Two of these hold a submersible's clear hull tube down in its saddles. Take the tube's axis as datum. The tube is 184.15 mm in diameter, though its radius can be 1 mm out. A 3 mm soft rubber strip goes between it and your part, and wants only a light squeeze.

The saddles are 25 mm long along the tube, and their top faces lie level with the axis. Each has a vertical M5 thread 111 to either side. Frame rails stand beyond, with their inner faces 127 from the axis.

Under water the hull pulls up with about 120 N, shared by both parts. The screws are tightened to 300 N each. Expect pool and sea water, and an acrylic tube that mustn't be scratched or pinched.

The hold-down must follow a tube of uncertain size, so it must never bottom on the saddle. I set the feet 6 mm above the saddle's face. The tube's error can use up 3 of that, and the screws still draw the strap down.

It is a strip of 5052-H32, 20 wide and 4 thick. It is laser-cut, its feet are bent at 6 mm inside radius and its bow is rolled. This alloy bends cold without cracking and stands salt water once anodised. The bow's inner radius is 94.9, the tube plus its rubber less 0.2 of squeeze, over 150 degrees.

The leg leans inward as it rises, so the screw acts about 14 mm outside its lower end, but 17.4 outside its top, where the strap leaves the tube. That gives 300 x 17.4 / (20 x 4² / 6) = 98 MPa. The yield is typically about 190, but only about 160 is guaranteed. A strip 3 thick would see 300 x 17.9 / (20 x 3² / 6) = 179 MPa, and might bend for good when it is tightened. The feet are bent at 6 inside, 1.5 times the thickness, as a 4 mm bend could crack a strip 4 thick. The flat of each foot begins 104.3 from the axis, and a 10 mm washer under the screw's head reaches in only to 106. The edges of the screw holes lie only 4 from the bends, which could pull them oval, so they are drilled after bending. These screws still need a light, stated torque. The feet end 120 from the axis, 7 short of the rails.

The model, in build123d:

```python
"""Hull strap."""

import math
from build123d import *

M5_HOLE = 5.5
TUBE_D = 184.15
LINER_T = 3
LINER_SQUEEZE = 0.2
SEAT_R = TUBE_D / 2 + LINER_T - LINER_SQUEEZE  # of the saddles' seats and the straps' bows
STRAP_WIDE, STRAP_T, STRAP_ARC, STRAP_BEND, STRAP_SCREW_Y, STRAP_END_Y = 20, 4, 150, 6, 111, 120  # 3 thick, it could bend for good under its screws
STRAP_LIFT = 6  # the feet stand clear of the saddle, and the screws draw the strap down; the tube's error takes 3 of it


def polar(radius, angle):
    return radius * math.cos(math.radians(angle)), radius * math.sin(math.radians(angle))


def figure(points, plane=Plane.XZ):
    """A closed sketch through points; a third number is the radius of the arc that arrives there, positive when it runs clockwise."""
    with BuildSketch(plane) as sketch:
        with BuildLine():
            for a, b in zip(points, points[1:] + points[:1]):
                RadiusArc(a[:2], b[:2], b[2]) if len(b) > 2 else Line(a[:2], b[:2])
        make_face()
    return sketch.sketch


def strap_legs():
    """Angle from the horizontal at which the strap leaves the tube, length of its straight leg, and x where its foot begins."""
    lean = (180 - STRAP_ARC) / 2
    c, s = polar(1, lean)
    centre = SEAT_R + STRAP_T + STRAP_BEND
    leg = (centre * s - STRAP_LIFT - STRAP_T - STRAP_BEND) / c
    return lean, leg, centre * c + leg * s


lean, leg, foot = strap_legs()
c, s = polar(1, lean)
r, t, sole = SEAT_R, STRAP_T, STRAP_LIFT
(a, b), (d, e) = polar(r, lean), polar(r + t, lean)
half = [(a + leg * s, b - leg * c), (foot, sole, -STRAP_BEND - t), (STRAP_END_Y, sole), (STRAP_END_Y, sole + t), (foot, sole + t),
        (d + leg * s, e - leg * c, STRAP_BEND), (d, e), (0, r + t, -r - t), (0, r), (a, b, r)]
with BuildPart() as strap:
    extrude(figure(half), amount=STRAP_WIDE / 2, both=True)
    with Locations((STRAP_SCREW_Y, 0, 0)):
        Hole(M5_HOLE / 2)
    mirror(about=Plane.YZ)

result = strap.part
```
